Design the plug that closes a check valve's bore and guides its ball and spring. All depths are from the aluminium block's outer face.

The bore is threaded M12x1 for 8.5 mm, then 11 mm wide to a depth of 12, then 10.5. A pressed-in seat has its top at 12.5, and the plug must not touch it. The 5 mm ball, when shut, has its centre at 10.5. A stem lifts it 1.2 mm, and it shouldn't rise much more or wander sideways. Its spring is 4 mm outside and needs an abutment 0.3 mm above the block's face. Oil enters from the side at a depth of 10, through a 3 mm hole, and must reach the ball whichever way the plug stops turning.

The joint is sealed by an aluminium ring 12 x 15.5 x 1.5 on the block's face. Pressure is 210 bar, with water jets outside. Quantity: 6,000 a year.

One turned piece does the closing and the guiding. Below the thread a 9.5 mm skirt reaches to 0.3 mm above the seat. Its 5.3 mm cage keeps the ball in line, and the rim of the 4.2 mm spring well above stops it after 1.5 mm, just past the 1.2 the stem needs.

The skirt leaves a ring 0.75 mm wide in the 11 mm bore. Oil runs round it and in through a 3 x 3 mm slot across the skirt's end, so the plug's final angle doesn't matter.

The 16 mm hexagon covers the sealing ring, and a relief groove under it lets the thread run home. There 74 mm² of steel remains round the well. Pressure on the 12 mm thread gives 21 × 113 = 2.4 kN, or 32 MPa before tightening. Free-cutting 11SMnPb30 hexagon bar is ample for that and quick to turn; zinc protects the head.

CAD program (FreeCAD, mm):

```python
"""Lock plug.

z = 0 is the underside of the head, one sealing ring (1.5 mm) outside the block's face, and z points out of the bore.
SEAT_Y, SKIRT_Y and TOP are heights from the middle of the 70 mm block.
"""

from math import radians, tan

import FreeCAD as App
import Part
from FreeCAD import Vector

BLOCK_H = 70
TOP = BLOCK_H / 2
LOCK_HEX = 16
LOCK_HEAD = 4.5
LOCK_WASHER_T = 1.5
LOCK_THREAD = 12
LOCK_THREAD_L = 8.5
SEAT_Y = 15.5
SEAT_L = 7
SKIRT_GAP = 0.3
SKIRT_D, SKIRT_SLOT, CAGE_D, CAGE_DEPTH, WELL_D, WELL_DEPTH = 9.5, 3, 5.3, 4.6, 4.2, 12.5
SKIRT_Y = SEAT_Y + SEAT_L + SKIRT_GAP
LOCK_PLUG_L = TOP + LOCK_WASHER_T - SKIRT_Y


def hexagon(flats, height):
    """A hexagon with its corners turned off at 30 degrees."""
    corner = Vector(flats / 2 / tan(radians(60)) * 2, 0, 0)
    turn = App.Rotation(Vector(0, 0, 1), 60)
    points = [corner]
    for _ in range(5):
        points.append(turn.multVec(points[-1]))
    outline = Part.makePolygon(points + [corner])
    head = Part.Face(outline).extrude(Vector(0, 0, height))
    face = flats - 0.6
    return head.common(Part.makeCone(face / 2 + height / tan(radians(30)), face / 2, height))


LOCK_RELIEF = (LOCK_THREAD - 1.4, -2, 2)

root, start, width = LOCK_RELIEF
end = Vector(0, 0, -LOCK_PLUG_L)
lead = 0.7

skirt = Part.makeCylinder(SKIRT_D / 2, LOCK_PLUG_L - LOCK_THREAD_L, end)
thread_lead = Part.makeCone(LOCK_THREAD / 2 - lead, LOCK_THREAD / 2, lead, Vector(0, 0, -LOCK_THREAD_L))
thread = Part.makeCylinder(LOCK_THREAD / 2, start + LOCK_THREAD_L - lead, Vector(0, 0, lead - LOCK_THREAD_L))
relief = Part.makeCylinder(root / 2, width, Vector(0, 0, start))

part = hexagon(LOCK_HEX, LOCK_HEAD).multiFuse([relief, thread, thread_lead, skirt]).removeSplitter()

for d, depth in [(CAGE_D, CAGE_DEPTH), (WELL_D, WELL_DEPTH)]:
    part = part.cut(Part.makeCylinder(d / 2, depth, end))
part = part.cut(Part.makeBox(LOCK_THREAD, SKIRT_SLOT, SKIRT_SLOT, end - Vector(LOCK_THREAD / 2, SKIRT_SLOT / 2, 0)))

result = part.removeSplitter()
Part.show(result)
```
